In a robot's large joints this case holds the motor's stator and the shaft's rear bearing. It is clamped between the gear's front plate (z = 0) and the arm casting.

- Front plate: 100 mm spigot, 2 mm long.
- Stator, bonded in: 100 mm, z 7 to 32; windings 4 mm longer each way; its 16 × 5.6 mm socket leaves rearward, 43 mm out at 180°.
- Bearing 42 × 7 with a 1 mm spring behind it, z 36.5 to 44.5.
- Casting: seat at z 8 in a 135 mm bore, with a 107 mm hole beyond.
- Twelve M6 pass through on a 120 mm circle, every 22.5° except 45°, 135°, 225° and 315°, where four M6 end at z 7.
- 3 mm pin at 11.25° on that circle.
- Brake on the rear face, z 46: three M2.5 on 86 mm, from 0°.
- 960 N m passes through the clamped joint.

6,000 are needed a year.

A cup 46 mm long and 135 mm across would start as 658 cm³ of solid bar and end as about 145. At 6,000 a year I forge the cup in 6061-T6 instead, then turn it all over, because the stator and bearing bores must share one axis.

The 8 mm flange is the loaded part. It is squeezed between front plate and casting, and twelve M6 at about 12.5 kN hold 12 × 12,500 × 0.15 × 0.06 = 1,350 N m by friction, against 960. The four other holes are tapped, so the drive stays together before it is mounted.

Behind the flange the body is 106 mm across and clears the casting's hole by 0.5 mm. That leaves a 3 mm wall round the stator, which stops against a 1 mm step. The 9 mm end wall carries the bearing, with a lip behind its spring, and the brake's threads. A slot lets the motor's socket through.

CAD program (CadQuery, mm):

```python
"""Large motor case. The front plate's face, z = 0 in the brief, lies at z = 84 here; z runs rearward in both."""

import math
import cadquery as cq

PITCH = {2: 0.4, 2.5: 0.45, 3: 0.5, 4: 0.7, 5: 0.8, 6: 1, 8: 1.25, 10: 1.5}
CLEAR = {2: 2.2, 2.5: 2.7, 3: 3.4, 4: 4.5, 5: 5.5, 6: 6.6, 8: 9, 10: 11}
BOND_PLAY = 0.06
PRESS = 0.02
LEAD_IN = 0.5
MILLED_PLAY = 0.15  # of a pilot in a bore that is too wide for the boring head
CLOCK_PIN = (3, 6)
CLOCK_AT = 11.25
BEARING_PLAY = 0.02
BEARING_W, SPRING_T, WINDING_H, SEAL_W = 7, 1, 4, 4
PILLAR_M = 2.5
MOTOR_SOCKET = (16, 5.6)
BRAKE_SCREWS_AT = (0, 120, 240)

bearing_d = 42
od, pcd, bolt = 135, 120, 6
ring_t, bearing_w, cup_l, plate_t, flange_t = 11, 24, 44, 5, 8
motor_d, stack, case_d, tower_r = 100, 25, 106, 43
brake_pcd = 86

# the levels of the drive's stack
z_boss = ring_t + bearing_w
z_plate = z_boss + cup_l
z_case = z_plate + plate_t
z_mount = z_case + flange_t
z_front = z_plate + SEAL_W
z_stack = z_front + BEARING_W + 1
z_floor = z_stack + stack + WINDING_H + 1
z_rear = z_floor - 0.5
z_back = z_rear + BEARING_W + SPRING_T + 1.5

BOLT_RING = [22.5 * k for k in range(16)]
TIES_AT = BOLT_RING[2::4]
BOLTS_AT = [a for a in BOLT_RING if a not in TIES_AT]


def polar(pcd, angles):
    return [(pcd / 2 * math.cos(math.radians(a)), pcd / 2 * math.sin(math.radians(a))) for a in angles]


def chamfered(profile):
    """The corners (diameter, z) of a turned outline; a third number chamfers that corner."""
    points = []
    for before, corner, after in zip(profile[-1:] + profile[:-1], profile, profile[1:] + profile[:1]):
        if len(corner) == 2:
            points.append(corner)
            continue
        for d, z, *_ in (before, after):
            share = corner[2] / math.hypot((d - corner[0]) / 2, z - corner[1])
            points.append((corner[0] + (d - corner[0]) * share, corner[1] + (z - corner[1]) * share))
    return points


bore, shoulder, seat = motor_d + BOND_PLAY, z_stack + stack, z_rear + BEARING_W + SPRING_T
motor_case_profile = [
    (bore, z_case, LEAD_IN),
    (od - MILLED_PLAY, z_case, 0.3),
    (od - MILLED_PLAY, z_mount, LEAD_IN),
    (case_d, z_mount),
    (case_d, z_back, LEAD_IN),
    (bearing_d - 5, z_back),
    (bearing_d - 5, seat),
    (bearing_d + BEARING_PLAY, seat),
    (bearing_d + BEARING_PLAY, z_floor, 0.3),
    (motor_d - 2, z_floor),
    (motor_d - 2, shoulder),
    (bore, shoulder),
]

mount = cq.Workplane("XY", origin=(0, 0, z_mount))
back = cq.Workplane("XY", origin=(0, 0, z_back))

case = (
    cq.Workplane("XZ")
    .polyline([(d / 2, z) for d, z in chamfered(motor_case_profile)])
    .close()
    .revolve(360, (0, 0, 0), (0, 1, 0))
)

case = (
    case.copyWorkplane(mount)
    .pushPoints(polar(pcd, BOLTS_AT))
    .hole(CLEAR[bolt], flange_t)
    .pushPoints(polar(pcd, TIES_AT))
    .hole(bolt, flange_t)
    .pushPoints(polar(pcd, [CLOCK_AT]))
    .hole(CLOCK_PIN[0] - PRESS, flange_t)
)

# threads of the brake, with the drill's overrun
case = (
    case.copyWorkplane(back)
    .pushPoints(polar(brake_pcd, BRAKE_SCREWS_AT))
    .hole(PILLAR_M, 8.9)
    .pushPoints(polar(brake_pcd, BRAKE_SCREWS_AT))
    .hole(PILLAR_M - PITCH[PILLAR_M], 9.6)
)

# way for the motor's socket
case = (
    case.copyWorkplane(back)
    .pushPoints([(-tower_r, 0)])
    .slot2D(MOTOR_SOCKET[0] + 0.4, MOTOR_SOCKET[1] + 0.4, 90)
    .cutBlind(z_floor - z_back)
)

result = case
```
